A toy vehicle's returning track rides on a 7.2 mm bush, with one of these rollers on either side to keep it there. The track's chain body is 7.9 mm wide and the rollers' middle planes are 16 mm apart. All three turn with a cross axle, 4.7 mm over the arms and 1.8 mm through them, whose round head, 6 mm across and 0.7 mm thick, must sink into the outer roller. The treads pass about 6 mm from the axis. At one place a gear turns below the roller with its axis 12.5 mm away; its teeth reach 6.9 mm radius over a band 2.8 mm wide in the roller's middle plane, and fall away to both sides. Loads are only the track's weight and side rub. The kits take 160,000 a year, all alike.

Guiding the chain sets the width. At 7.8 mm, the inner faces of a pair stand 8.2 mm apart, 0.15 mm clear of the chain body on each side. A diameter of 11.1 mm makes a good flange and stays under the treads.

That diameter would leave only 12.5 - 6.9 - 5.55 = 0.05 mm to the gear. A groove round the middle gives the teeth room. It goes down to 9 mm diameter and opens from 2.2 mm at its floor to 5.4 mm at the rim, following the teeth as they fall away. The least gap is then about 0.75 mm, at the edge of the full-height band.

Both ends have a recess 6.4 mm across and 0.8 mm deep for the axle's head, so a roller fits either way round and in any place. Four pockets in each end thin the flanges to about 1 mm. Between the arms of the bore the core stays up to 3.2 mm thick; that sets the cooling time, and a slight sink in the groove's floor touches nothing. ABS is enough for these loads. The mould has two splits that form the groove.

The model, in CadQuery:

```python
"""Roller."""

import cadquery as cq

PITCH = 8
GAP = 0.1  # every piece stands this far inside its grid lines
UNIT = PITCH - 2 * GAP
GRIP = 0.02  # interference of studs and cross axles, about 3 N a stud; brick moulds hold these faces to 0.01
RECESS_D = 6.2
RECESS_H = 0.8
AXLE_D = 4.7  # the nominal 4.8, less 0.1 so that it runs in a pin hole with 0.2 of play
AXLE_ARM = 1.8
SLOT_PLAY, MOUTH_D, LAND = 0.02, 4.84, 2  # cross bore: a gear, bush or connector slides on with 12 to 22 N
FLANGE = 1.2
ROLLER_D, ROLLER_RIM_D, ROLLER_POCKET = 11.1, 9, 1.1
ROLLER_GROOVE_D, ROLLER_GROOVE_W, ROLLER_GROOVE_FLOOR = 9, 5.4, 2.2  # the pinion's teeth run in the groove of the roller above it


def both_sides(upper):
    """Section of a round piece that is alike on both sides, from the (radius, z) of its upper half."""
    return cq.Workplane("XZ").polyline([(r, -z) for r, z in upper[::-1]] + upper).close()


def cross_bore():
    """Bore for a cross axle along z. Its arms slide in the slots; only their tips are gripped, by a short land between two tapers."""
    land, mouth = (AXLE_D - GRIP) / 2, [(MOUTH_D / 2, PITCH / 2), (0, PITCH / 2)]
    spacing = AXLE_D + AXLE_ARM + SLOT_PLAY
    corners = cq.Workplane("XY").rarray(spacing, spacing, 2, 2).box(AXLE_D, AXLE_D, PITCH)
    return both_sides([(land, LAND / 2), *mouth]).revolve(360, (0, 0, 0), (0, 1, 0)).cut(corners)


rim, half, groove = ROLLER_D / 2, UNIT / 2, ROLLER_GROOVE_W / 2
upper = [(ROLLER_GROOVE_D / 2, ROLLER_GROOVE_FLOOR / 2), (rim, groove), (rim, half - 0.2), (rim - 0.2, half), (RECESS_D / 2 + 0.1, half), (RECESS_D / 2 + 0.1, half - RECESS_H), (0, half - RECESS_H)]

# four pockets between ribs
pockets = (
    cq.Workplane("XY")
    .workplane(offset=half - ROLLER_POCKET)
    .circle(ROLLER_RIM_D / 2)
    .circle(RECESS_D / 2)
    .extrude(2 * ROLLER_POCKET)
    .cut(cq.Workplane("XY").box(ROLLER_D, FLANGE, 2 * PITCH))
    .cut(cq.Workplane("XY").box(FLANGE, ROLLER_D, 2 * PITCH))
)

result = (
    both_sides(upper)
    .revolve(360, (0, 0, 0), (0, 1, 0))
    .cut(pockets)
    .cut(pockets.mirror("XY"))
    .cut(cross_bore())
)
```
